Guests take their dishes from a tray that a robot brings to the table. This part is the tray's upper skin, which they see and touch.

Datum: the top face of the tray's aluminium frame, on which the skin lies.

- The frame measures 438 x 302 mm, with openings of up to 120 x 248 mm.
- A lower skin comes up round the frame and ends at the datum. Its edge measures 476 x 340 mm, with corners of 70 mm radius in front and 30 behind, and the two skins must meet flush.
- A capacitive sensor, 30 mm across, looks up from the frame's middle and must notice dishes through this part.
- Dishes need at least 360 x 240 mm of flat surface and must not slide off when the robot stops.
- Load: 50 N of dishes, or 100 N from a hand.
- Wiped with a wet cloth. 150 a year.

The sensor rules out metal, and 150 a year rule out an injection mould of this size. A sheet of ABS, vacuum formed over a raised tool and cut off level with the seam, gives floor and rim in one smooth piece without joints to clean.

The formed wall is about 3.5 mm thick. The floor rests on the frame, so it has to bridge only the openings.

The rim stands nearly 15 mm above the floor and stops sliding dishes. Its inner side slopes 30° from upright and meets the floor in a 6 mm radius that a cloth can follow. The flat surface left is 408 x 272 mm.

The outside starts at the lower skin's outline and draws in by 4°, so the part comes off its tool. The rim's top edges are rounded to 9 mm, since hands rest there and a sharp edge would thin the sheet.

CAD program (CadQuery, mm):

```python
"""Tray top. The origin is the middle of the lower skin's underside, 12.75 below the datum; the front faces -y."""

import math
import cadquery as cq


def cos(angle):
    return math.cos(math.radians(angle))


def tan(angle):
    return math.tan(math.radians(angle))


BUTT = 0.09
TRAY = (476, 340)
TRAY_CORNERS = (70, 30)
TRAY_H = 31
PAN_T, TRAY_T, TRAY_FRAME_T, TRAY_DRAFT = 2.75, 3.45, 10, 4  # two skins round a frame
TRAY_SEAM = PAN_T + TRAY_FRAME_T
RIM_W, RIM_R, RIM_SLOPE, DISH_R = 22, 9, 30, 6


def level(part, z):
    return part.edges().filter(lambda e: abs(e.Center().z - z) < 0.01)


def tray_outline(inset, z, corners=TRAY_CORNERS):
    x, y = TRAY[0] / 2 - inset, TRAY[1] / 2 - inset
    front, rear = corners[0] - inset, corners[1] - inset
    return (
        cq.Workplane("XY", origin=(0, 0, z))
        .moveTo(-x + front, -y)
        .lineTo(x - front, -y)
        .tangentArcPoint((x, -y + front), relative=False)
        .lineTo(x, y - rear)
        .tangentArcPoint((x - rear, y), relative=False)
        .lineTo(-x + rear, y)
        .tangentArcPoint((-x, y - rear), relative=False)
        .lineTo(-x, -y + front)
        .tangentArcPoint((-x + front, -y), relative=False)
        .close()
        .val()
    )


def tray_taper(inset, start, end, slope, corners=TRAY_CORNERS):
    """From the outline less inset at one height, drawing in by slope to another."""
    wires = [tray_outline(inset + abs(z - start) * tan(slope), z, corners) for z in (start, end)]
    return cq.Workplane(obj=cq.Solid.makeLoft(wires, True))


def tray_form(inset, skirt=0):
    """What the upper skin covers, less inset; skirt carries it on below the seam."""
    top, floor = TRAY_H - inset, TRAY_SEAM + TRAY_T - inset
    body = tray_taper(inset - skirt * tan(TRAY_DRAFT), TRAY_SEAM - skirt, top, TRAY_DRAFT).cut(
        tray_taper(
            RIM_W - inset / cos(RIM_SLOPE) - tan(RIM_SLOPE),
            TRAY_H + 1,
            floor,
            RIM_SLOPE,
            (TRAY_CORNERS[0], TRAY_CORNERS[1] + 14),
        )
    )
    body = level(body, top).fillet(RIM_R - inset)
    return level(body, floor).fillet(DISH_R + inset)


result = tray_form(0, -BUTT).cut(tray_form(TRAY_T, 5))
```
